- Holds lead-acid batteries down on a vehicle that crosses rough ground.
- A battery is 181 mm long, 77 mm wide and 170 mm high and weighs 6.2 kg. One part may hold two of them at their joint.
- Each stands on a mat of soft closed-cell foam, 181 × 66 mm and 6 mm thick when free, which should be squeezed to 4 mm.
- M6 flange screws stand 222 mm apart, in line with the battery's length, on the same floor as the mat.
- Over the joint between two batteries, the terminals' covers leave a clear band 80 mm wide.
- Load: 2.5 g upward.
- Mud and some acid mist; 600 a year.

Two batteries at 2.5 g pull with 12.4 × 9.81 × 2.5 = 304 N. Their mats add to that: soft foam squeezed by a third pushes back with up to about 0.05 MPa, which makes 2 × 181 × 66 × 0.05 = 1195 N. Each foot takes half of the sum, 750 N. Flat bar of 25 × 3 mm in S235, bent into a hat, bears that: the leg's middle is 16 mm from the screw's, and the screw's flange grips the foot 6 mm nearer, so the foot has a lever of 10 mm and sees 750 × 10 / 37.5 = 200 MPa, against a yield of 235 MPa. The screws must stay tight, for under a loose one the foot would bend at its hole.

The underside of the top is 174 mm above the floor. That is the battery's 170 plus the mat at 4, so tightening the feet flat sets the squeeze by itself, and the foam keeps the battery from rattling.

The legs stand 187 mm apart inside, 3 mm clear of the battery at each end. The 25 mm width gives each of two neighbours 12.5 mm of hold. The holes are 8 mm for M6, since four bends add up their errors. Bar stock needs only bending and drilling, then a powder coat.

The part in FreeCAD (millimetres):

```python
"""Battery strap."""

import math
import FreeCAD as App
import Part
from FreeCAD import Vector

SIDES = (-1, 1)  # left, right
WIDE = {4: 5.5, 6: 8, 8: 10, 10: 12}  # holes for screws, by thread, where bends or welds add their errors
BATTERY = (181, 77, 170)
TRAY_L = 250
TRAY_T = 3
STRAP_W, STRAP_BOLT_X, MAT_T, MAT_SQUEEZE = 25, 111, 6, 2


def outline(corners):
    """A face on XZ through corners (x, z) or (x, z, radius)."""
    ends, arcs = [], []
    for before, corner, after in zip([corners[-1], *corners], corners, [*corners[1:], corners[0]]):
        p = Vector(corner[0], 0, corner[1])
        if len(corner) == 2:
            ends.append((p, p))
            arcs.append(None)
            continue
        u = (Vector(before[0], 0, before[1]) - p).normalize()
        v = (Vector(after[0], 0, after[1]) - p).normalize()
        half = u.getAngle(v) / 2
        leg = corner[2] / math.tan(half)
        a, b = p + u * leg, p + v * leg
        middle = p + (u + v).normalize() * (corner[2] * (1 / math.sin(half) - 1))
        ends.append((a, b))
        arcs.append(Part.Arc(a, middle, b).toShape())
    edges = []
    for arc, a, b in zip(arcs, ends, [*ends[1:], ends[0]]):
        if arc:
            edges.append(arc)
        edges.append(Part.LineSegment(a[1], b[0]).toShape())
    return Part.Face(Part.Wire(edges))


STRAP_X = BATTERY[0] / 2 + 1.5 * TRAY_T
STRAP_TOP = MAT_T - MAT_SQUEEZE + BATTERY[2] + TRAY_T

# right halves of the strap's two sides, bent with the inside radius TRAY_T
x_in, x_out = STRAP_X - TRAY_T / 2, STRAP_X + TRAY_T / 2
inner = [(TRAY_L / 2, 0), (x_in, 0, 2 * TRAY_T), (x_in, STRAP_TOP - TRAY_T, TRAY_T)]
outer = [(TRAY_L / 2, TRAY_T), (x_out, TRAY_T, TRAY_T), (x_out, STRAP_TOP, 2 * TRAY_T)]
section = outline([
    *inner,
    *((-x, *rest) for x, *rest in inner[::-1]),
    *((-x, *rest) for x, *rest in outer),
    *outer[::-1],
])

section.translate(Vector(0, -STRAP_W / 2, 0))
strap = section.extrude(Vector(0, STRAP_W, 0))
for s in SIDES:
    strap = strap.cut(Part.makeCylinder(WIDE[6] / 2, TRAY_T, Vector(s * STRAP_BOLT_X, 0, 0)))

result = strap
Part.show(result)
```
